A needle guide hangs on two 4 mm stainless rods, 23 apart, that slide up and down through an aluminium holder. The left rod has close bushes and does the guiding. This part, one to each machine and 800 a year, steadies the right rod, and only stops the guide from turning about the left one. The rods' spacing may be out by a few tenths, and that must bend neither of them.

Datum: the right rod's axis at the holder's flat top; x forward, y toward the left rod, z up, mm. The rod comes up through a 5.3 hole. The top is free from x -13 to 5 and from y -4 to 19. A vertical wall of the holder faces back at x 5, from y 3.5 on. A sensor plate on the rod's end comes down to z 3.5 and reaches toward the left rod as far as y 2.3.

The side force is about 3 N along x. The stroke is 52, a few hundred times a day, without oil.

The rod needs a close fit in one direction and freedom in the other, which means a slot and not a bore. It is 4.05 mm wide along x, where the turning force acts, and 5.05 mm long toward the left rod. The rod can float about 0.5 mm each way, so an error of spacing doesn't load it.

Acetal runs dry on stainless steel, and 3 N over 3 mm of height is a light load for it. A plate of 12 x 14.5 mm, milled from sheet, is simpler than a special bush.

At 3 mm thick it stays 0.5 mm under the sensor plate. One M2 screw holds it, whose head rises to z 4.6 but stands 2.7 mm clear beside that plate. Its front edge lies against the holder's wall, so it can't swing round that single screw and take the slot out of line.

The part in CadQuery (millimetres):

```python
"""Guide fork. The right rod's bearing: it lies against the holder's wall, and its slot takes up any error in the rods' spacing.

Here the right rod's axis is at x 87, y -11.5; z 0 is the holder's flat top.
"""

import cadquery as cq


HOLDER_Y = 15.5
STEM_X = 92
GUIDE_ROD_D = 4
FLOATING_ROD = (87, -11.5)  # the left one guides; the right one only keeps the needle guide from turning
GUIDE_PLAY = 0.05
GUIDE_FLOAT = 1
FORK_X = 80
FORK_Y = -1
FORK_T = 3
FORK_SCREW = (85, -4.5)
CLEAR = {2: 2.4, 2.5: 2.9, 3: 3.4, 4: 4.5, 5: 5.5}

FORK_SLOT_D = GUIDE_ROD_D + GUIDE_PLAY

fork = (
    cq.Workplane("XY")
    .box(STEM_X - FORK_X, FORK_Y + HOLDER_Y, FORK_T, centered=False)
    .translate((FORK_X, -HOLDER_Y, 0))
    .edges("|Z")
    .fillet(1)
)
slot = (
    cq.Workplane("XY")
    .pushPoints([FLOATING_ROD])
    .slot2D(GUIDE_FLOAT + FORK_SLOT_D, FORK_SLOT_D, 90)
    .extrude(FORK_T)
)
screw_hole = cq.Workplane("XY").pushPoints([FORK_SCREW]).circle(CLEAR[2] / 2).extrude(FORK_T)

result = fork.cut(slot).cut(screw_hole)
```
